A stair-climbing trolley runs on rubber tracks, and this wheel presses on the outside of a track's upper run and turns it through 36 degrees. The track is 42 mm wide; its back lies 5 mm outside its steel cords and carries lugs 9 mm high, 23 mm long at the root and 11 at the tip, every 51.4 mm, which must pass without being crushed. The wheel turns on two 6002 bearings (15 × 32 × 9 mm) whose outer faces are 39 mm apart, between plates 50 mm apart, and a sheet hood leaves a radius of 38 mm free round its axis. The track pulls with 2.1 kN in work and 4.2 kN at peak, in wet and grit; 600 wheels are needed a year.

The wheel has to bear on the back between lugs, so its rim must carry a whole number of lug pitches. Five pitches put the cords at 5 × 51.4 / 2π = 40.9 mm and the rim at 35.9 mm, inside the hood's 38. Six would need 44 mm. With four, the lugs' pockets would cut into the bearings.

Each pocket is a 28 mm scallop centred 35 mm out, with its edges at the rim rounded to 1 mm. It is 14.9 mm deep for a 9 mm lug and opens about 30 mm wide for the 23 mm root. Between pockets, 14 mm of rim bears on the rubber, and 5 mm of metal stays over the bearing seats.

The pocket is so much deeper than the lug because the track doesn't follow the rim across it. It opens over 50 degrees of the rim and the track wraps only 36, so when a lug is in the middle the taut track runs straight from edge to edge, 3.2 mm inside the rim's arc. The lug then reaches 12.2 mm down, and clears the floor by 2.7 mm and the pocket's sides by 1.4 mm at its tip's corners. Scallops centred 39.5 mm out would be 10.4 mm deep, and even with sharp edges the lug would be pressed 0.9 mm into their floor, and 1.9 mm at its tip's corners. Each edge meanwhile presses on the rubber with 2 × 4.2 × sin 9° = 1.3 kN at peak, so it is rounded and not left sharp.

The load is 2 × 4.2 × sin 18° = 2.6 kN at peak, which suits aluminium 6061-T6. The blank is turned from bar with a seat bored from each end, 0.02 mm tight. The scallops and their rounded edges are then milled half from each face, so that the cutter need reach only 20 mm.

The model, in build123d:

```python
"""Lug wheel. Holds the upper run down by the track's back, while the lugs pass through its scallops"""

import math
from build123d import *

LEAD = 0.5  # lead-in chamfer
BEARING_TIGHT = 0.02
LUG_PITCH = 51.4
BACK = 5
ROLLER_W = 39
SCALLOPS, SCALLOP_D, SCALLOP_PCD, SCALLOP_EDGE = 5, 28, 70, 1  # the lug wheel's room for the lugs, where the taut track runs straight from edge to edge, and the rounding of these edges
ROLLER_BEARING = (15, 32, 9, 20.4)
TOP_R = SCALLOPS * LUG_PITCH / (2 * math.pi)


def outline(*corners):
    """A polygon of corners (x, y) or (x, y, radius)."""
    points = [c[:2] for c in corners]
    if sum(a[0] * b[1] - b[0] * a[1] for a, b in zip(points, points[1:] + points[:1])) < 0:
        points.reverse()
    with BuildSketch() as sketch:
        Polygon(*points, align=None)
        for x, y, radius in (c for c in corners if len(c) == 3):
            fillet(sketch.vertices().sort_by_distance((x, y, 0))[0], radius)
    return sketch.sketch


def shouldered(*steps):
    """(r, z) along a shaft or bore of steps (diameter, from, to)."""
    return [(d / 2, z) for d, *ends in steps for z in ends]


def spin(outside, inside=None, lead=LEAD):
    """Revolves a piece about z, with a lead-in on the rims of both its ends."""
    (r0, z0), (r1, z1) = outside[0], outside[-1]
    points = [(r0 - lead, z0), (r0, z0 + lead), *outside[1:-1], (r1, z1 - lead), (r1 - lead, z1)]
    if inside:
        r0, r1 = inside[0][0], inside[-1][0]
        points += [(r1 + lead, z1), (r1, z1 - lead), *inside[-2:0:-1], (r0, z0 + lead), (r0 + lead, z0)]
    else:
        points += [(0, z1), (0, z0)]
    revolve(Plane.XZ * outline(*points), Axis.Z)


def seats(bearing, z0, z1):
    """A bore with a seat for this bearing in each end."""
    _, d, width, _ = bearing
    return shouldered((d - BEARING_TIGHT, z0, z0 + width), (d - 5, z0 + width, z1 - width), (d - BEARING_TIGHT, z1 - width, z1))


def lug_wheel_blank():
    with BuildPart() as blank:
        spin(shouldered((2 * (TOP_R - BACK), 0, ROLLER_W)), seats(ROLLER_BEARING, 0, ROLLER_W))
    return blank.part


with BuildPart() as wheel:
    add(lug_wheel_blank())
    with BuildSketch() as star:
        Circle(TOP_R - BACK + 0.02)  # runs on just past the blank's rim, for a clean cut
        with PolarLocations(SCALLOP_PCD / 2, SCALLOPS):
            Circle(SCALLOP_D / 2, mode=Mode.SUBTRACT)
        fillet(star.vertices(), SCALLOP_EDGE)
    extrude(amount=ROLLER_W, mode=Mode.INTERSECT)

result = wheel.part
```
